Between the first and second stages of a robot's forearm gearbox runs this shaft. It turns in two 6204 ball bearings, 20 × 47 × 14, whose facing sides are 92 mm apart; take the front one's as datum. A wheel with a 23.97 mm bore and a keyway for an 8 × 7 key sits from 5 to 29 mm and brings in up to 106 N m. The shaft must drive a wheel of 103 teeth, module 2, 20°, on a centre distance of 120 mm, whose teeth lie from 64 to 88 mm. It reverses constantly, at about 500 rpm, in oil. Play matters, since it shows at the tool. One per robot makes 1,000 a year.

The output pinion needs 2 × 120 / 2 − 103 = 17 teeth. That is too small to bore for a shaft, so I cut it into the shaft itself, 26 wide, one millimetre over the wheel at each end.

Its root is 29 mm across. The lands beside it are 28 and 26, so the hob runs out freely. The 28 land is also the shoulder for the incoming wheel, on a 24 seat with a keyway 4 deep and 20 long. On the 20 mm left beneath the keyway, torsion is about 67 MPa at peak. The tooth force of 6.6 kN bends the pinion's root section to about 50 MPa.

I use 16MnCr5, turned, hobbed and case-hardened. The seats are ground afterwards, true to the teeth, because hardening moves them. The bearing seats are 0.01 tight. The end of the 24 seat is too low a shoulder for the front bearing: a 6204 wants 25.6, and its own rounded corner can reach 23, where the flat of that end stops at its chamfer. So a steel ring, 24.1 bore, 28 outside and 5 long, goes on between wheel and bearing, for the bearing to rest on; I ask the gearbox's designer to add it. The 24 seat starts 1 mm short of the bearing, so that the bearing touches only the ring. The teeth are only 0.04 thin, to keep play low.

CAD program (CadQuery, mm):

```python
"""First shaft. It lies along z, front end first; the brief's datum, the front bearing's facing side, is at z = 214."""

import math
import cadquery as cq


def polar(radius, angle):
    return radius * math.cos(math.radians(angle)), radius * math.sin(math.radians(angle))


def steps(start, *lands):
    """A stepped outline from z = start: each land is (diameter, the z where it ends)."""
    starts = [start, *(z for _, z in lands)]
    return [p for (d, z), z0 in zip(lands, starts) for p in ((d, z0), (d, z))]


FIRST_BEARING_BORE = 20
CASE_4_FLOOR = 214
CASE_4_RIM = 306
PINION_4B_START, PINION_4B_END = 277, 303
WHEEL_4A_END = 243


def chamfered(line, edge):
    """A stepped outline with its outer corners broken."""
    out = []
    for k, (d, z) in enumerate(line):
        before = line[k - 1] if k else (d - 100, z)
        after = line[k + 1] if k + 1 < len(line) else (d - 100, z)
        if before[1] == z and after[0] == d and d - before[0] > 2 * edge:
            out += [(d - 2 * edge, z), (d, z + edge)]
        elif after[1] == z and before[0] == d and d - after[0] > 2 * edge:
            out += [(d, z - edge), (d - 2 * edge, z)]
        else:
            out.append((d, z))
    return out


def turned(outer, edge=0.5):
    line = [(d / 2, z) for d, z in chamfered(outer, edge)]
    return (
        cq.Workplane("XZ")
        .polyline([(0, line[0][1]), *line, (0, line[-1][1])])
        .close()
        .revolve(360, (0, 0, 0), (0, 1, 0))
    )


module, teeth, pressure = 2, 17, 20
thin = 0.02  # what a tooth lacks for backlash, in modules
backlash = round(thin * module, 3)
radius = module * teeth / 2
base, root, tip = radius * math.cos(math.radians(pressure)), radius - 1.25 * module, module * (teeth + 2) / 2
middle, step = (base + tip) / 2, 360 / teeth


def roll(r):
    angle = math.acos(min(base / r, 1))
    return math.tan(angle) - angle


def half(r):
    return math.degrees((math.pi * module / 2 - backlash) / (2 * radius) + roll(radius) - roll(r))


# Involute teeth; the first tooth stands on +x
rim = cq.Workplane("XY", origin=(0, 0, PINION_4B_START)).moveTo(*polar(root, -half(root)))
for turn in (k * step for k in range(teeth)):
    rim = (
        rim.lineTo(*polar(base, turn - half(base)))
        .threePointArc(polar(middle, turn - half(middle)), polar(tip, turn - half(tip)))
        .threePointArc(polar(tip, turn), polar(tip, turn + half(tip)))
        .threePointArc(polar(middle, turn + half(middle)), polar(base, turn + half(base)))
        .lineTo(*polar(root, turn + half(root)))
        .threePointArc(polar(root, turn + step / 2), polar(root, turn + step - half(root)))
    )
pinion = rim.close().extrude(PINION_4B_END - PINION_4B_START)

FIRST_KEY = (24, 230, 20)
# The front bearing rests on a loose ring, 24.1 x 28 x 5, that lies against the wheel; the 24 seat starts 1 short of the bearing, to leave it to the ring
FIRST_SHAFT = steps(CASE_4_FLOOR - 13, (FIRST_BEARING_BORE + 0.01, CASE_4_FLOOR + 1), (24, WHEEL_4A_END), (28, PINION_4B_START),
                    (2 * root - 2, PINION_4B_END), (26, CASE_4_RIM), (FIRST_BEARING_BORE + 0.01, CASE_4_RIM + 13))

shaft, z, length = FIRST_KEY
width, height, proud = 8, 7, 3  # DIN 6885

keyway = (
    cq.Workplane("YZ", origin=(shaft / 2 + proud - height, 0, 0))
    .center(0, z)
    .slot2D(length, width, 90)
    .extrude(height)
)

result = turned(FIRST_SHAFT).union(pinion).cut(keyway)
```
